At the rear of a quadcopter, one piece must carry the battery inlet and the video antenna's socket and survive tail-first crashes; 4,000 are needed a year. With y rearward from the craft's centre and z from the ground, it stands on a plate at z 19 and under one at z 41, both ending at y 75, on two 5 mm posts at (±10, 71), and propellers limit it to x ±21 there. The inlet, with a body of 15.8 × 8.2 mm, 13.5 mm deep, and M2 flange screws 20.5 mm apart with 4 mm square nuts, has its flange's back at (0, 89.8, 48), faces back and 40° up, and is plugged by hand before every flight; the antenna socket faces the same way from (0, 94, 31.7), with a 16 × 5.6 mm flange, M2 screws 12.2 mm apart and a 4 mm tail. The upper plate is 2 mm thick, and a notch in its rear edge narrows from x ±9 at y 75 to ±6.5 at y 73.

A rigid housing would crack in a tail-first crash, so this one is moulded in TPU. Two sleeves, with bores that narrow to 5.1 mm at the top, slide over the posts, and the plates above and below hold it in height, so it needs no screws to the frame.

Plugging forces go into a 4.5 mm wall behind the inlet's flange. The square nuts lie within 0.4 mm of the inlet's body, which keeps them from turning.

The antenna is a long lever in a crash, so its socket sits on a pad of 20 × 12 mm that carries the whole flange, through 4 mm of wall; just above the pad, that wall thins to 1.6 mm. Side fins run back past the socket on both sides. The roof over the hollow is only 1.7 mm, and 1.1 mm under the bevels along its sides. With a ceiling that sloped straight on to the upper plate's edge, the hollow would come within 0.8 mm of the foot of the nose that fills the plate's notch, and break through on each side of the nose in a hole of about 2 × 0.8 mm. So the ceiling steps down by 2.1 mm ahead of y 76.5, which leaves 1.1 mm there and clears the inlet's body.

The screw holes, the socket's 4.5 mm hole and the 2 mm hole across the fins are drilled after moulding. The 4 mm wall may show sink marks; the first shots will tell.

CAD program (build123d, mm):

```python
"""Tail housing. In the frame's coordinates."""

import math
from build123d import *

PLATE_T, ARM_T, TOP_T, BAY_H = 3, 6, 2, 22
Z_BOTTOM = 7
Z_ARM = Z_BOTTOM + PLATE_T
Z_MIDDLE = Z_ARM + ARM_T
Z_DECK = Z_MIDDLE + PLATE_T
Z_TOP = Z_DECK + BAY_H
Z_ROOF = Z_TOP + TOP_T
M2_CLEAR = 2.3
POSTS = [(12.5, -25), (12.5, 25), (10, 71)]
TOP_OUTLINE = [(4, -60.3), (11, -64.4), (17.2, -64.4, 0.5), (17.2, -45), (12.8, -41), (12.8, -33), (17.2, -27.5), (17.8, -22), (17.8, -14), (15.3, -10.5),
               (15.3, 10.5), (17.8, 14), (17.8, 21), (16.5, 23), (16.5, 28), (14.5, 30.5), (14.5, 66), (16.5, 69), (16.5, 75), (9, 75), (6.5, 73)]
PANEL_PLAY = 0.2
TAIL_RISE, TAIL_FOOT = 40, 68.3
INLET_AT, SMA_AT = (89.8, 48), (94, 31.7)
TAIL_PLAN = [(14.9, 66), (16.9, 69), (16.9, 87), (15.6, 87.6), (15.6, 105.3), (14.2, 106.8)]
TAIL_FRONT, TAIL_HALF, TAIL_INSIDE, TAIL_BACK, TAIL_END, INLET_WALL, SMA_WALL = 67.1, 11.4, 12.8, 87.9, 96.7, 4.5, 4
ROOF_UP, SHOULDER_UP, ROOF_WALL, FACE_DOWN, CHIN = 6, 4.2, 1.7, 6, 8.3
TAIL_FIN = [(103, Z_DECK), (106.8, 23.3), (103, 28), (93.5, 28), (92, 30.3), (96, 36.5), (94.6, 41.5)]
FIN_HOLE, FIN_HOLE_AT, SLEEVE_D, SLEEVE_BORE = 2, (103, 23.4), 7.8, 5.1
ROOF_BEVEL, ROOF_NOSE = 1.6, [(6.3, 73.3), (9.6, 75.9)]  # the nose fills the top plate's notch
STEP_Z, STEP_DROP = 42.5, 2.1  # the hollow's ceiling steps down here, to keep a wall at the top plate's edge
ROOF_RIBS, RIB_PITCH, RIB_W, RIB_H = 7, 2, 0.8, 0.3
XT60_W = 15.8
XT60_H = 8.2
XT60_DEPTH = 13.5
XT60_SCREWS = 20.5
SMA_SCREWS = 12.2
SMA_HOLE = 4.5
SMA_SEAT_W, SMA_SEAT_H = 20, 12  # a pad between the fins carries the socket's whole flange
DRAFT = 1


def shape(points, radius=0):
    """A face from its corners, each rounded by its own third number or by radius."""
    edges, ends = [], []
    for before, corner, after in zip(points[-1:] + points[:-1], points, points[1:] + points[:1]):
        p, r = Vector(corner[:2]), corner[2] if len(corner) > 2 else radius
        u, v = (Vector(before[:2]) - p).normalized(), (Vector(after[:2]) - p).normalized()
        half = math.radians(u.get_angle(v)) / 2
        if r == 0 or half > 1.56:
            ends.append((p, p))
            continue
        ends.append((p + u * (r / math.tan(half)), p + v * (r / math.tan(half))))
        edges.append(Edge.make_three_point_arc(ends[-1][0], p + (u + v).normalized() * (r / math.sin(half) - r), ends[-1][1]))
    edges += [Edge.make_line(a[1], b[0]) for a, b in zip(ends, ends[1:] + ends[:1])]
    face = Face(Wire(edges))
    return face if face.normal_at().Z > 0 else -face


def flipped(points):
    return [(-p[0], *p[1:]) for p in points]


def pairs(points):
    return points + flipped(points)


def whole(half):
    """The outline of a symmetric piece from its +x half."""
    return half + flipped(half)[::-1]


def lean(height, angle=DRAFT):
    return height * math.tan(math.radians(angle))


def side(x):
    """The side view's plane at x: its sketches are in (y, z)."""
    return Plane.YZ.offset(x)


def tail_plane(at):
    """A face of the tail: x across, y up along the face, z out of it."""
    rise = math.radians(TAIL_RISE)
    return Plane((0, *at), x_dir=(-1, 0, 0), z_dir=(0, math.cos(rise), math.sin(rise)))


INLET, SMA = tail_plane(INLET_AT), tail_plane(SMA_AT)


def tail_point(plane, up, out):
    p = plane.from_local_coords((0, up, out))
    return p.Y, p.Z


def tail_slope(up, z):
    """The y at which a line along the inlet's axis, that far up from it, has this height."""
    y0, z0 = tail_point(INLET, up, 0)
    return y0 + (z - z0) / math.tan(math.radians(TAIL_RISE))


def tail_recess():
    """The room between the fins, from the antenna's face backward."""
    chin = SMA.to_local_coords(INLET.from_local_coords((0, -CHIN, 0))).Y
    sill, back = tail_point(SMA, (SMA_AT[0] - TAIL_END) / math.sin(math.radians(TAIL_RISE)), 0), TAIL_FIN[1][0] + 1
    with BuildPart() as recess:
        with BuildSketch(side(0)):
            add(shape([(TAIL_END, Z_DECK - 1), (back, Z_DECK - 1), tail_point(SMA, chin, 25), tail_point(SMA, chin, 0), sill]))
        extrude(amount=TAIL_INSIDE + 1, both=True)
        with BuildSketch():
            add(shape(whole([(TAIL_INSIDE - lean(back - TAIL_BACK), TAIL_BACK), (TAIL_INSIDE, back)])))
        extrude(amount=Z_ROOF + 12, mode=Mode.INTERSECT)
    return recess.part


def tail_hollow():
    """The room under the roof and its shoulders, open below and to the front."""
    front, (wall_y, wall_z) = TAIL_FRONT - 5, tail_point(SMA, 0, -SMA_WALL)
    sma_face = lambda y: (y, wall_z - (y - wall_y) / math.tan(math.radians(TAIL_RISE)))
    low = (TAIL_BACK - INLET_AT[0] + INLET_WALL * math.cos(math.radians(TAIL_RISE))) / math.sin(math.radians(TAIL_RISE))
    step_y = tail_slope(ROOF_UP - ROOF_WALL, STEP_Z)
    roof_step = [(step_y, STEP_Z), (step_y - lean(STEP_DROP), STEP_Z - STEP_DROP)]
    with BuildPart() as hollow:
        for up, half, step, drop in ((SHOULDER_UP - ROOF_WALL, TAIL_INSIDE, [], 0), (ROOF_UP - ROOF_WALL, TAIL_HALF - ROOF_WALL, roof_step, STEP_DROP)):
            with BuildPart():
                with BuildSketch(side(0)):
                    add(shape([(front, Z_DECK - 1), (TAIL_END - 1.8, Z_DECK - 1), sma_face(TAIL_END - 2), sma_face(TAIL_BACK + 0.2), tail_point(INLET, -low, -INLET_WALL),
                               tail_point(INLET, up, -INLET_WALL), *step, (tail_slope(up, Z_TOP - 2 + drop), Z_TOP - 2), (front, Z_TOP - 2)]))
                extrude(amount=TAIL_INSIDE + 1, both=True)
                with BuildSketch(Plane.XZ):
                    add(shape(whole([(half + lean(INLET_AT[1] - Z_DECK), Z_DECK - 2), (half, INLET_AT[1] + 1)])))
                extrude(amount=-110, mode=Mode.INTERSECT)
    return hollow.part


def tail_side(up):
    """The side view, with its top that far up from the inlet's axis; its front lies under the top plate."""
    seat, lip, brow = Z_TOP - PANEL_PLAY, TOP_OUTLINE[-2][1] + 0.3, tail_point(INLET, up, 0)
    eaves = (lip + 0.1, brow[1] - (brow[0] - lip - 0.1) * math.tan(math.radians(TAIL_RISE)))
    return shape([(TAIL_FOOT, Z_DECK)] + TAIL_FIN + [tail_point(INLET, -FACE_DOWN, 0), brow, eaves, (lip, seat), (TAIL_FRONT, seat)])


def tail_moulding():
    with BuildPart() as tail:
        extrude(side(0) * tail_side(ROOF_UP), amount=TAIL_HALF, both=True)
        with BuildSketch(Plane.XY.offset(Z_TOP - PANEL_PLAY)):
            add(shape(whole(ROOF_NOSE)))
        extrude(amount=2 * TOP_T, taper=DRAFT)
        with BuildSketch(INLET):
            add(shape(whole([(TAIL_HALF - ROOF_BEVEL, ROOF_UP), (TAIL_HALF, SHOULDER_UP), (TAIL_HALF, 2 * ROOF_UP)])))
        extrude(amount=-30, mode=Mode.SUBTRACT)
        extrude(side(0) * tail_side(SHOULDER_UP), amount=TAIL_PLAN[1][0] + 1, both=True)
        with BuildSketch(Plane.XY.offset(Z_DECK)):
            add(shape(whole(TAIL_PLAN)))
        extrude(amount=40, taper=0.6, mode=Mode.INTERSECT)
        with BuildSketch(SMA):
            Rectangle(SMA_SEAT_W, SMA_SEAT_H)
        extrude(amount=-SMA_WALL, taper=-2 * DRAFT)
        add(tail_hollow(), mode=Mode.SUBTRACT)
        add(tail_recess(), mode=Mode.SUBTRACT)
        with Locations(*[(x, y, Z_DECK) for x, y in pairs(POSTS[2:])]):
            Cone(SLEEVE_D / 2 - lean(BAY_H, 0.6), SLEEVE_D / 2 - 0.1, BAY_H - 1, align=(Align.CENTER, Align.CENTER, Align.MIN))
            Cone(SLEEVE_BORE / 2 + lean(BAY_H, 0.6), SLEEVE_BORE / 2, BAY_H, align=(Align.CENTER, Align.CENTER, Align.MIN), mode=Mode.SUBTRACT)
        roof = Plane(INLET.from_local_coords((0, ROOF_UP - RIB_H, -7)), x_dir=(1, 0, 0), z_dir=INLET.y_dir)
        with BuildSketch(roof), GridLocations(RIB_PITCH, 1, ROOF_RIBS, 1):
            Rectangle(RIB_W, 11)
        extrude(amount=2 * RIB_H)
        with BuildSketch(INLET.offset(-XT60_DEPTH)):
            Rectangle(XT60_W + 0.1, XT60_H + 0.1)
        extrude(amount=XT60_DEPTH + 1, taper=-DRAFT, mode=Mode.SUBTRACT)
    return tail.part


with BuildPart() as tail:
    add(tail_moulding())
    with Locations(INLET), GridLocations(XT60_SCREWS, 1, 2, 1):
        Hole(M2_CLEAR / 2, INLET_WALL + 0.5)
    with Locations(SMA):
        Hole(SMA_HOLE / 2, SMA_WALL + 0.5)
        with GridLocations(SMA_SCREWS, 1, 2, 1):
            Hole(M2_CLEAR / 2, SMA_WALL + 0.5)
    with Locations(side(0)), Locations(FIN_HOLE_AT):
        Cylinder(FIN_HOLE / 2, 40, mode=Mode.SUBTRACT)

result = tail.part
```
